This is the last piece of a robot arm: it joins the final reducer to whatever tool the customer bolts on. Tools are changed often, by many hands.

Datum: the turning axis; angles from the tool's dowel at 0°.
- Reducer output: a flat face of 82 mm diameter with a 40 mm pilot bore 4 mm deep, eight M4 threads on a 72 mm circle starting at 22.5°, and a hole for a 4 mm locating pin at 34 mm radius, 0°.
- Tool side to ISO 9409-1-50: 63 mm face, 31.5 mm pilot bore, and on a 50 mm circle at 45° steps one 6 mm dowel and seven M6 threads.
- Its own screws must not stand in the tool's way.
- A 2 mm setting blade must find zero at the rim, at 180°.
- Peak torque 73 Nm; 20 kg centred 120 mm beyond the tool face.
- 400 a year.

Often-used threads decide the material: C45 steel outlasts aluminium under repeated tool changes. The part is round, so it is turned from bar. Tool face and pilot are cut in one chucking, which keeps them true to each other, and then blackened.

It is 18 mm thick between its faces. That gives the M6 threads 13 mm of depth, with room for the tap's run-out before the reducer face. A 3 mm spigot of 40 mm centres it on the reducer.

The M4 screws lie outside the 63 mm tool face. Eight notches, 8 mm wide and 9 mm deep, are milled into the step behind it, so the heads sit below the surface. They leave 4 mm under each head. Tightened to about 4 kN each, the screws hold 8 × 4,000 × 0.15 × 0.036 = 170 Nm by friction, over twice the peak.

A 22 mm hole runs through the middle. A 2 mm slot in the rim takes the setting blade. A cutter whose centre stops on the rim, 41 mm from the axis, leaves a half-round groove that is 2 mm wide only at its mouth, and a square-edged blade cannot enter. So the slot runs 2 mm further in, with the cutter's centre at 39 mm, which gives it straight flanks 2 mm deep.

The model, in build123d:

```python
"""Tool flange."""

import math
from typing import NamedTuple
from build123d import *

def ring(pcd, count, first=0.0, at=(0, 0)):
    """Places on a bolt circle."""
    return [polar(pcd / 2, first + 360 * k / count, at) for k in range(count)]


def polar(radius, angle, at=(0, 0)):
    return (at[0] + radius * math.cos(math.radians(angle)), at[1] + radius * math.sin(math.radians(angle)))


G18 = 9.728  # ISO 228 G1/8
PITCH = {3: 0.5, 4: 0.7, 5: 0.8, 6: 1, 8: 1.25, 10: 1.5, 12: 1.75, 16: 2, G18: 0.907}
CLEAR = {3: 3.4, 4: 4.5, 5: 5.5, 6: 6.6, 8: 9, 10: 11, 12: 13.5, 16: 17.5}
DRILL_POINT, RUN_OUT, REAM_RUN_OUT, LEAD = 140, 3, 1, 0.5
PLAY = 0.04
WRIST_DOWEL = (4, 16)
TICK_WIDE = 2
TICK_DEEP = 1
TWIST_FACE = -102
FLANGE_STEP = -115
FLANGE_Z = -120
FLANGE_D = 82
FLANGE_BOLTS = ring(72, 8, 22.5)
FLANGE_SEAT = -106
FLANGE_SPIGOT = 40
FLANGE_DOWEL = (34, 0)
TOOL_FACE, TOOL_PILOT, TOOL_DOWEL_D, (TOOL_DOWEL, *TOOL_BOLTS) = 63, 31.5, 6, ring(50, 8)  # ISO 9409-1-50, M6
CUT = Mode.SUBTRACT


def level(axis, w):
    """The sketch plane square to an axis at w. Its u, v are y, z on "X"; x, z on "Y"; x, y on "Z". A slanted axis is a Plane."""
    if isinstance(axis, Plane):
        return axis.offset(w)
    return {"X": Plane.YZ.offset(w), "Y": Plane.XZ.offset(-w), "Z": Plane.XY.offset(w)}[axis]


def spot(axis, at, w):
    return level(axis, w).from_local_coords((at[0], at[1], 0))


def way(axis, a=0, b=1):
    """The direction from level a to level b."""
    return (level(axis, b).origin - level(axis, a).origin).normalized()


def tangents(outline):
    """For each corner circle of an outline, the points where the edge meets and leaves it."""
    lines = []
    for (u0, v0, r0), (u1, v1, r1) in zip(outline, outline[1:] + outline[:1]):
        a = math.atan2(v1 - v0, u1 - u0) - math.acos((r0 - r1) / math.hypot(u1 - u0, v1 - v0))
        lines.append((polar(r0, math.degrees(a), (u0, v0)), polar(r1, math.degrees(a), (u1, v1))))
    return [(lines[k - 1][1], lines[k][0]) for k in range(len(outline))]


def sketch(outline, plane=Plane.XY):
    if len(outline) == 1:
        u, v, r = outline[0]
        return plane * Face(Wire.make_circle(r, Plane((u, v, 0))))
    edges, ends = [], tangents(outline)
    for (u, v, r), (meets, leaves), (onward, _) in zip(outline, ends, ends[1:] + ends[:1]):
        if math.dist(meets, leaves) > 1e-6:
            a, b = (math.degrees(math.atan2(p[1] - v, p[0] - u)) for p in (meets, leaves))
            half = (b - a) % 360 / 2 if r > 0 else -((a - b) % 360) / 2
            edges.append(Edge.make_three_point_arc(meets, polar(abs(r), a + half, (u, v)), leaves))
        edges.append(Edge.make_line(leaves, onward))
    return plane * Face(Wire(edges))


def pad(axis, outline, a, b, mode=Mode.ADD):
    """Extrudes an outline from level a to level b."""
    return extrude(sketch(outline, level(axis, a)), abs(b - a), dir=way(axis, a, b), mode=mode)


def half_section(axis, profile, at):
    plane = Plane(spot(axis, at, 0), x_dir=level(axis, 0).x_dir, z_dir=level(axis, 0).x_dir.cross(way(axis)))
    corners = []
    for before, here, after in zip(profile[-1:] + profile[:-1], profile, profile[1:] + profile[:1]):
        tip = Vector(here[:2])
        back, on = ((Vector(p[:2]) - tip).normalized() for p in (before, after))
        half, r = math.radians(back.get_angle(on)) / 2, here[2] if len(here) > 2 else 0
        corners.append([tip + back * (r / math.tan(half)), tip + (back + on).normalized() * (r / math.sin(half) - r), tip + on * (r / math.tan(half))] if r else [tip])
    edges = []
    for here, after in zip(corners, corners[1:] + corners[:1]):
        if len(here) > 1:
            edges.append(Edge.make_three_point_arc(*here))
        edges.append(Edge.make_line(here[-1], after[0]))
    return plane * Face(Wire(edges))


def turned(axis, profile, at=(0, 0), mode=Mode.ADD):
    """Revolves a profile of (radius, level) or (radius, level, blend) about an axis through at."""
    return revolve(half_section(axis, profile, at), Axis(spot(axis, at, 0), way(axis)), mode=mode)


def steps(rows, lead=0.0):
    """The profile of a stepped shaft or bore: rows of (d, from, to), rising. A lead breaks a shaft's outer corners if positive, a bore's if negative."""
    points = [(d / 2, w) for d, a, b in rows for w in (a, b)]
    if not lead:
        return points
    profile, beyond = [], -math.copysign(math.inf, lead)
    for k, (r, w) in enumerate(points):
        side = 1 if k % 2 else -1
        other = points[k + side][0] if 0 <= k + side < len(points) else beyond
        broken = (r - other) / lead > 1.5
        profile += [(r, w - side * abs(lead)), (r - lead, w)][::side] if broken else [(r, w)]
    return profile


class Round(NamedTuple):
    """A turned piece about z: its outside and its bore as rows of (d, from, to), and the lead-in at every edge. waist: the diameter between two flanges, and its blend into them; root: the radius at the foot of a shoulder."""
    outside: list
    bore: list = []
    lead: float = 0.5
    waist: tuple = (0, 0)
    root: float = 0

    def profile(self):
        inner = steps(self.bore, -self.lead) or [(0, self.outside[0][1]), (0, self.outside[-1][2])]
        feet = [(min(d, onward) / 2, w) for (d, _, w), (onward, _, _) in zip(self.outside, self.outside[1:])]
        return [(r, w, self.waist[1] * near(2 * r, self.waist[0]) + self.root * ((r, w) in feet)) for r, w in steps(self.outside, self.lead)] + inner[::-1]


class Pocket(NamedTuple):
    """All that lies inside an outline is milled away from top to floor."""
    name: str
    axis: object
    outline: list
    top: float
    floor: float
    band: float = math.inf  # the metal reaches only this far in from the outline


class Drilled(NamedTuple):
    name: str
    axis: object
    places: list
    d: float
    top: float
    floor: float
    reamed: bool = False


class Tapped(NamedTuple):
    """The thread reaches floor, and the tap drill RUN_OUT pitches further."""
    name: str
    axis: object
    places: list
    d: float
    top: float
    floor: float


def tap_drill(d):
    return round(d - PITCH[d] + 0.01, 1)


def ream_drill(d):
    return round(d) - (0.2 if d < 13 else 0.5)


def dowel_hole(axis, at, size, face, inward):
    """For one half of a dowel that stands in a joint face."""
    d, long = size
    return Drilled("dowel hole", axis, [at], d, face, face + inward * (long / 2 + 0.5), True)


def tick(axis, a, b, top, inward, deep=TICK_DEEP):
    return Pocket("zero groove", axis, [(*a, TICK_WIDE / 2), (*b, TICK_WIDE / 2)], top, top + inward * deep)


def cut_profile(cut):
    """The section of a round cut, as (radius, depth)."""
    r, deep, cone = cut.d / 2, abs(cut.floor - cut.top), math.tan(math.radians(90 - DRILL_POINT / 2))
    if isinstance(cut, Tapped):
        core, end = tap_drill(cut.d) / 2, deep + RUN_OUT * PITCH[cut.d]
        return [(0, 0), (r, 0), (r, deep), (core, deep), (core, end), (0, end + core * cone)]
    if isinstance(cut, Drilled) and cut.reamed:
        core, end = ream_drill(cut.d) / 2, deep + REAM_RUN_OUT
        return [(0, 0), (r, 0), (r, deep), (core, deep), (core, end), (0, end + core * cone)]
    if isinstance(cut, Drilled):
        return [(0, 0), (r, 0), (r, deep), (0, deep + r * cone)]
    if cut.spigot:
        return [(r, 0), (r, deep), (cut.spigot / 2, deep), *([(cut.spigot / 2, LEAD), (cut.spigot / 2 - LEAD, 0)] if cut.fit else [(cut.spigot / 2, 0)])]
    return [(0, 0), *([(r + LEAD, 0), (r, LEAD)] if cut.fit else [(r, 0)]), (r, deep), (0, deep)]


def machine(cuts):
    """Takes seats, pockets and holes out of the part that is being built."""
    for cut in cuts:
        if isinstance(cut, Pocket):
            pad(cut.axis, cut.outline, cut.top, cut.floor, CUT)
            continue
        profile = [(r, cut.top + math.copysign(deep, cut.floor - cut.top)) for r, deep in cut_profile(cut)]
        add([Solid.revolve(half_section(cut.axis, profile, at), 360, Axis(spot(cut.axis, at, 0), way(cut.axis))) for at in cut.places], mode=CUT)


def near(a, b, within=0.01):
    return abs(a - b) < within


TOOL_FLANGE = Round([(TOOL_FACE, FLANGE_Z, FLANGE_STEP), (FLANGE_D, FLANGE_STEP, TWIST_FACE), (FLANGE_SPIGOT - PLAY, TWIST_FACE, TWIST_FACE + 3)], [(TOOL_PILOT, FLANGE_Z, FLANGE_Z + 6), (22, FLANGE_Z + 6, TWIST_FACE + 3)])
TOOL_FLANGE_CUTS = [
    *(Pocket("screw notch", "Z", [(u, v, 4), (1.2 * u, 1.2 * v, 4)], FLANGE_STEP, FLANGE_SEAT) for u, v in FLANGE_BOLTS),
    Drilled("screw holes", "Z", FLANGE_BOLTS, CLEAR[4], FLANGE_SEAT, TWIST_FACE + 0.5),
    Tapped("tool threads", "Z", TOOL_BOLTS, 6, FLANGE_Z, FLANGE_Z + 13),
    Drilled("dowel hole", "Z", [TOOL_DOWEL], TOOL_DOWEL_D, FLANGE_Z, FLANGE_Z + 7, True),
    dowel_hole("Z", FLANGE_DOWEL, WRIST_DOWEL, TWIST_FACE, -1),
    tick("Z", (2 - FLANGE_D / 2, 0), (-FLANGE_D / 2 - 3, 0), TWIST_FACE, -1, 6),  # the cutter's centre goes 2 mm inside the rim, so that the blade finds straight flanks
]
shape = TOOL_FLANGE
cuts = TOOL_FLANGE_CUTS

with BuildPart() as piece:
    turned("Z", shape.profile())
    machine(cuts)

result = piece.part
```
